A drone sprays from a tank that is lifted in and out from above, full or empty, by one gloved hand. It must hold 17 L and drain well.
- Datum: deck surface at the tank's centre, z up, mm.
- It hangs through an opening 251 × 153 (x × y) in two plates, between z = 0 and −44. A notch in the −y edge of both, 30 wide and 20 deep at x = 0, lets the level sensor pass.
- It rests on four pads, 4 high and 24 × 20, at (±143,−49) and (±143,65).
- Sliding retainers, 6 thick, lie under the lower plate, z = −44 to −50, y = 2 to 78. They reach in to x = ±120 and must hold the tank down.
- Filler cap: 82 neck, 5 pitch, mouth centred at (−134,0,194), leaning 25° toward −x.
- Outlet cap: 46 neck, 5 pitch, facing down at z = −333.
- Level sensor: 18 hole in the −y face, z = −272, wall 3.
- Top below z = 290.
- Beside it above the deck: the front cover at y = −102, the battery's guide at y = 106, the folded arms at x = ±175.
- Pesticide, fertiliser, sun. 300 yearly.

The tank is a closed hollow shape with necks and a handle, and only 300 are needed a year. Rotational moulding makes it in one piece with a cheap tool. HDPE resists the chemicals and, in a UV-stabilised grade, the sun; the wall is 3 mm.

Just below the deck the body is 248 × 150 mm, which leaves 1.5 mm all round in the opening; from z = −30 down it is only 134 mm across the broad faces. Above, it widens to 336 × 200 mm, and that shoulder sits on the pads. Inside, the two parts hold about 8.9 + 9.8 L before corners and grooves, so 17 L leaves air above it.

A groove 6 mm deep runs along each end face. The retainers enter it by 4 mm, with 1 mm of play beneath them.

The floor falls 16 mm from the sides toward the middle, where the outlet is, so little liquid stays behind. Shallow flutes, 60 mm wide, stiffen the broad faces, and the sensor sits in one of them. They don't stiffen them enough: 17 L presses on the middle of these faces with about 2.7 kPa, and as a plate of 3 mm HDPE (800 MPa) with fixed edges each would bulge by about 8 mm in bending alone. Stretching and the flutes hold some of that back, but 3 mm is already twice the clearance at the deck, and with upright faces a full tank would bind in the opening. So both broad faces, flutes included, slope in by 8 mm between z = −10 and −30 and stay there down to the floor. That leaves 9.5 mm on each side; it costs about 1.1 L, and 17 L still fits.

The hollow handle is moulded on and blended R4 into the body. It leaves 38 mm under the grip for a glove. If it ran along x, the filler neck would push the grip's middle 42 mm off the tank's centre. A full tank, about 18.5 kg, would twist the hand with 7.6 N·m; left to hang it would lean about 9°, and the opening allows only about 3°, so it would jam. So the handle runs along y, with its middle at x = 0 and upright legs 140 mm apart between centres, which leaves 118 mm between them. The mould needs a loose piece under the grip.

The model, in build123d:

```python
"""Tank. x and y run from its centre; the deck surface, the brief's z = 0, is z = 503 here."""

from functools import cache
from build123d import *

UP = (Align.CENTER, Align.CENTER, Align.MIN)
DOWN = (Align.CENTER, Align.CENTER, Align.MAX)
BOTH = (-1, 1)
FRAME_Z, FRAME_GAP, PLATE = 481, 40, 2
FLOOR_Z, ROOF_Z = FRAME_Z - FRAME_GAP / 2, FRAME_Z + FRAME_GAP / 2
BELLY_Z, DECK_Z = FLOOR_Z - PLATE, ROOF_Z + PLATE
TANK_WALL = 3
TANK_BLEND = 4
PAD = (24, 20, 4)
SHOULDER_Z, SHOULDER_R, TANK_TOP, TANK_UPPER, TANK_R = DECK_Z + PAD[2], 3, 652, (336, 200), 30
TANK_LOWER, TANK_SIDE_Z, TANK_KEEL_Z, TANK_LOWER_R, FLUTE = (248, 150), 204, 188, 16, (60, 4)
BROAD = [(DECK_Z - 30, 67), (DECK_Z - 10, TANK_LOWER[1] / 2)]  # z and y of the broad faces, which slope in to leave a full tank room to bulge
HANDLE, HANDLE_SECTION = [(-70, 630), (-70, 701), (70, 701), (70, 630)], (32, 22, 8)  # along y, over the tank's centre
NECK_TOP = (-134, 697)
NECK_TILT = 25
NECK_D = 82
NECK_L = 85
SUMP_D, SUMP_Z, SUMP_HOLE, SENSOR_Z, SENSOR_D = 46, 170, 20, 231, 18
DIMPLE_AT, DIMPLE_R, DIMPLE_DEPTH = (95, 226), 9, 2
CAP_PITCH = 5
RIDGE = (3.4, 1.4, 1.7)
RIDGE_START = -11
GROOVE_Z, GROOVE_DEPTH = (BELLY_Z - 7, 467), 6  # for the retainers, with 1 of play under them


def outline(points, plane=Plane.XY):
    """A polygon on a plane; a third number rounds that corner."""
    with BuildSketch() as sketch:
        with BuildLine():
            Polyline(*[p[:2] for p in points], close=True)
        make_face()
        for p in points:
            if len(p) > 2:
                fillet(sketch.vertices().sort_by_distance((p[0], p[1], 0))[0], p[2])
    face = sketch.face()
    return plane * (face if face.normal_at().Z > 0 else -face)


def mirrored(half):
    """The corners of an outline that is symmetric about its second axis."""
    return [*half, *[(-p[0], *p[1:]) for p in half[::-1] if p[0]]]


NECK = Pos(NECK_TOP[0], 0, NECK_TOP[1]) * Rot(0, -NECK_TILT, 0)
SUMP = Pos(0, 0, SUMP_Z) * Rot(180, 0, 0)


def neck_thread(d, halves=range(3), play=0):
    """The ridge on a neck whose mouth is z = 0, in half turns; with play, the cap's groove, which bears on the flank away from the mouth."""
    root, crest, high = RIDGE
    r = d / 2
    bearing = [(r - (0.2 if play else 1), -root / 2), (r, -root / 2), (r + high, -crest / 2), (r + high + play, -crest / 2)]
    section = dict.fromkeys([*[(x, z - play / 20) for x, z in bearing], *[(x, play - z) for x, z in bearing[::-1]]])
    with BuildPart() as half_turn:
        sweep(outline(list(section), Plane.XZ), Edge.make_helix(CAP_PITCH, CAP_PITCH / 2, r), is_frenet=True)
    return [Pos(0, 0, RIDGE_START + k * CAP_PITCH / 2) * Rot(0, 0, 180 * k) * half_turn.part for k in halves]


@cache
def tank_form(wall=0):
    """The can as a solid, or with wall the room inside it."""
    half = TANK_LOWER[0] / 2
    (low_z, low_y), (high_z, high_y) = ((z + wall / 5, y - wall) for z, y in BROAD)
    with BuildPart() as upper:
        with Locations((0, 0, SHOULDER_Z + wall)):
            Box(TANK_UPPER[0] - 2 * wall, TANK_UPPER[1] - 2 * wall, TANK_TOP - SHOULDER_Z - 2 * wall, align=UP)
        fillet([e for e in upper.edges() if e.center().Z > SHOULDER_Z + 10], TANK_R - wall)
        fillet(upper.edges().group_by(Axis.Z)[0], 8 - wall)
    with BuildPart() as lower:
        extrude(outline(mirrored([(half - wall, low_z), (half - wall, TANK_SIDE_Z + wall), (40, TANK_KEEL_Z + wall, 100 - wall)]), Plane.XZ), low_y, both=True)
        fillet([e for e in lower.edges() if e.center().Z < low_z - 1 and (abs(e.center().Y) > 1 or abs(e.center().X) > half - 10)], TANK_LOWER_R - wall)
        for z, y in ((low_z, low_y), (high_z, high_y), (SHOULDER_Z + 20, high_y)):
            with BuildSketch(Plane.XY.offset(z)):
                RectangleRounded(2 * (half - wall), 2 * y, TANK_LOWER_R - wall)
        loft(ruled=True)
        for s in BOTH:
            deep, low, high = half - GROOVE_DEPTH - wall, GROOVE_Z[0] - wall, GROOVE_Z[1] + wall
            extrude(outline([(s * (half + 5), low), (s * deep, low, 1.5 + wall), (s * deep, high, 1.5 + wall), (s * (half + 5), high)], Plane.XZ), TANK_LOWER[1], both=True, mode=Mode.SUBTRACT)
            wide = FLUTE[0] / 2 + wall / 4
            flute = mirrored([(wide + 2 * FLUTE[1], s * FLUTE[1]), (wide - 2 * FLUTE[1], -s * FLUTE[1], 10 + wall)])
            rows = ((0, low_y), (low_z, low_y), (high_z, high_y), (TANK_TOP, high_y))  # the flute follows its face
            loft([Pos(0, s * y, z) * outline(flute) for z, y in rows], ruled=True, mode=Mode.SUBTRACT)
            with Locations((s * DIMPLE_AT[0], DIMPLE_DEPTH - DIMPLE_R - BROAD[0][1], DIMPLE_AT[1])):
                Sphere(DIMPLE_R + wall, mode=Mode.SUBTRACT)
    with BuildPart() as handle:
        with BuildLine(Plane.YZ) as spine:
            FilletPolyline(*HANDLE, radius=22)
        with BuildSketch(Plane(spine.line @ 0, x_dir=(1, 0, 0), z_dir=spine.line % 0)):
            RectangleRounded(HANDLE_SECTION[0] - 2 * wall, HANDLE_SECTION[1] - 2 * wall, HANDLE_SECTION[2] - wall)
        sweep(path=spine.line)
        add(upper.part)
        fillet(handle.edges(Select.NEW), TANK_BLEND + wall)
    with BuildPart() as form:
        add(upper.part)
        with Locations(NECK * Pos(0, 0, -wall)):
            Cylinder(NECK_D / 2 - wall, NECK_L, align=DOWN)
        fillet(form.edges(Select.NEW), TANK_BLEND + wall)
        add(handle.part)
        add(lower.part)
        fillet(form.edges(Select.NEW), SHOULDER_R + wall)
        with Locations((0, 0, SUMP_Z + wall)):
            Cylinder(SUMP_D / 2 - wall, 35, align=UP)
        if not wall:
            add([mouth * ridge for mouth, d in ((NECK, NECK_D), (SUMP, SUMP_D)) for ridge in neck_thread(d)])
    return form.part


with BuildPart() as tank:
    add(tank_form())
    add(tank_form(TANK_WALL), mode=Mode.SUBTRACT)
    with Locations(NECK):
        Cylinder(NECK_D / 2 - TANK_WALL - 2, 4 * TANK_WALL, mode=Mode.SUBTRACT)
    with Locations((0, 0, SUMP_Z)):
        Cylinder(SUMP_HOLE / 2, 4 * TANK_WALL, mode=Mode.SUBTRACT)
    with Locations((0, FLUTE[1] - BROAD[0][1], SENSOR_Z)):
        Cylinder(SENSOR_D / 2, 4 * TANK_WALL, rotation=(90, 0, 0), mode=Mode.SUBTRACT)

result = tank.part
```
